This plate joins four air slides in a cross on an indoor wall-climbing robot, with valves on its front and a junction board behind; each slide loads it with up to 121 N, and two are needed a year. From the centre (x, height, mm), the slide housings are 45 wide and start 18 out to right and left, 74 out up and down; each has M4 threads 23 along at ±16 and 74 along at ±10, and 4 mm dowels 34 along at ±16. M3 screws arrive at (60,14.5) (78,-14.5) (-60,-14.5) (-78,14.5) (21,113) (33,113) (47,61) (47,49) (47,40) (47,28) (47,-26) (47,-38) (-10,156) (12,128) (-6,20) (6,52) for valves and manifold, which cover some slide screws, at (±39.5,-31.5) (±39.5,-64.5) for the board, and at (±13.5,-86.5) (±13.5,-113.5) (±25,-161) for a panel whose legs stand 66 apart below -71; leads pass at (0,-17), a 32-way plug at (0,-46).

Everything here hangs on hole positions, so one flat plate carries all of them. I laser-cut the outline and windows from 5 mm 6061-T6, then make every hole in one set-up on the mill, which keeps the four slides square to each other.

Five millimetres gives an M3 screw ten pitches of thread. It also allows counterbores 2.4 mm deep for the M4 button heads, with 2.6 mm left under them, so valves can lie flat over the screws. Dowel holes are 3.97 mm, a press fit, and the housings take up the spacing.

The outline follows its loads: 198 mm wide across the side slides, 336 mm high, and stepped out to the right for the valve screws. Below -70 it narrows to 64 mm, which leaves 1 mm along each panel leg. The two inner corners of that step have a 1 mm radius, which leaves 1 mm to the leg's top corner too; the 3 mm radius of the outline's other corners would leave only 0.17 mm there, too little for a bent panel. The leads get a window of 24 by 16 mm and the plug one of 40 by 12. A third window, 18 by 30, lies over the top slide. Both faces' edges are broken by 0.3 mm.

The model, in CadQuery:

```python
"""Spine plate."""

import math
import cadquery as cq

M3 = (3, 0.5)
M4_CLEAR = 4.5
EDGE_BREAK = 0.3
SLIDE_STROKE = 50
GUIDE_X = 16
SLIDE_SCREW_Z = (23, 74)
SLIDE_DOWEL_Z = 34
FRONT_SCREW_X = 10
DOWEL_D = 4
DOWEL_PRESS = 3.97
SIDE_ROOT, CLIMB_ROOT = 18, 74
ARMS = {"right": (0, SIDE_ROOT, SLIDE_STROKE / 2), "top": (90, CLIMB_ROOT, 0), "left": (180, SIDE_ROOT, SLIDE_STROKE / 2), "bottom": (270, CLIMB_ROOT, SLIDE_STROKE)}
SPINE_T, SPINE_END, SPINE_R = 5, 168, 3
SPINE_RIGHT = [(92, 36), (66, 23), (23, 86), (-23, 99), (-42, 86), (-70, 44), (-SPINE_END, 32)]
SPINE_LEFT = [(23, -23), (-23, -99), (-70, -44), (-SPINE_END, -32)]
LEG_CORNER, LEG_R = (32, -70), 1  # the inner corners at the panel's legs, right and left, are tighter to clear them
SPINE_COUNTERBORE, SPINE_COUNTERBORE_DEPTH = 8, 2.4
LOOM_HEIGHT = -46
SPINE_WINDOWS = [(0, -17, 24, 16), (0, LOOM_HEIGHT, 40, 12), (0, 104, 18, 30)]  # x, height, width, length; the first passes the leads, the second the loom's plug
BOX_SCREWS = [(-9, 14.5), (9, -14.5)]
BOX_VALVES = {"right": (69, 0, 0), "left": (-69, 0, 180)}
SLIM_SCREWS = [(17, 6), (17, -6)]
SLIM_VALVES = {"climb": (27, 96, 90), "centre lift": (30, 55, 0), "side lift": (30, 34, 0), "side vacuum": (30, -32, 0)}
POPPET_SCREWS = [(-11, 14), (11, -14)]
POPPET_VALVE = (1, 142, 0)
MANIFOLD_HEIGHT = 33
MANIFOLD_SCREWS = [(-6, -13), (6, 19)]
SOCKET_HEIGHT = -100
SOCKET_PITCH = 27
SOCKET_SCREWS = [(i * SOCKET_PITCH / 2, SOCKET_HEIGHT + j * SOCKET_PITCH / 2) for i in (-1, 1) for j in (-1, 1)]
PANEL_SCREWS = [(-25, -161), (25, -161)]
BOARD_HEIGHT = -48
BOARD_SCREWS = [(i * 39.5, j * 16.5) for i in (-1, 1) for j in (-1, 1)]
GUIDES = (-GUIDE_X, GUIDE_X)


def spine_outline():
    right, left, top = [], [], SPINE_END
    for low, x in SPINE_RIGHT:
        right += [(x, top), (x, low)]
        top = low
    top = SPINE_END
    for low, x in SPINE_LEFT:
        left += [(x, top), (x, low)]
        top = low
    return left + right[::-1]


def on_spine(place, spots):
    """Spots of a unit that stands at (x, height, turn), in the spine plate's coordinates."""
    c, s = math.cos(math.radians(place[2])), math.sin(math.radians(place[2]))
    return [(round(place[0] + u * c - v * s, 3), round(place[1] + u * s + v * c, 3)) for u, v in spots]


def housing_screws(along):
    """The rear and the front pair of a housing's screws, as (x, z)."""
    return [(i * x, z) for x, z in zip((GUIDE_X, FRONT_SCREW_X), along) for i in (-1, 1)]


def slide_holes(spots):
    return [spot for angle, root, _ in ARMS.values() for spot in on_spine((0, 0, angle), [(root + z, x) for x, z in spots])]


SPINE_SCREWS, SPINE_DOWELS = slide_holes(housing_screws(SLIDE_SCREW_Z)), slide_holes([(x, SLIDE_DOWEL_Z) for x in GUIDES])
SPINE_TAPS = [
    *(spot for place in BOX_VALVES.values() for spot in on_spine(place, BOX_SCREWS)),
    *(spot for place in SLIM_VALVES.values() for spot in on_spine(place, SLIM_SCREWS)),
    *on_spine(POPPET_VALVE, POPPET_SCREWS), *on_spine((0, MANIFOLD_HEIGHT, 0), MANIFOLD_SCREWS),
    *((-x, BOARD_HEIGHT + y) for x, y in BOARD_SCREWS), *SOCKET_SCREWS, *PANEL_SCREWS]


def at_leg(edge):
    center = edge.Center()
    return (round(abs(center.x), 3), round(center.y, 3)) == LEG_CORNER


def spine_blank():
    blank = (
        cq.Workplane("XY")
        .polyline(spine_outline())
        .close()
        .extrude(SPINE_T)
        .edges("|Z")
        .filter(lambda e: not at_leg(e))
        .fillet(SPINE_R)
        .edges("|Z")
        .filter(at_leg)
        .fillet(LEG_R)
    )
    for x, height, width, length in SPINE_WINDOWS:
        window = (
            cq.Workplane("XY")
            .box(width, length, SPINE_T, centered=(True, True, False))
            .edges("|Z")
            .fillet(SPINE_R)
            .translate((x, height, 0))
        )
        blank = blank.cut(window)
    return blank


result = (
    spine_blank()
    .faces("|Z")
    .edges()
    .chamfer(EDGE_BREAK)
    .faces(">Z")
    .workplane(origin=(0, 0, 0))
    .pushPoints(SPINE_SCREWS)
    .cboreHole(M4_CLEAR, SPINE_COUNTERBORE, SPINE_COUNTERBORE_DEPTH)
    .pushPoints(SPINE_DOWELS)
    .cskHole(DOWEL_PRESS, DOWEL_D + 2 * EDGE_BREAK, 90)
    .pushPoints(SPINE_TAPS)
    .hole(M3[0])
)
```
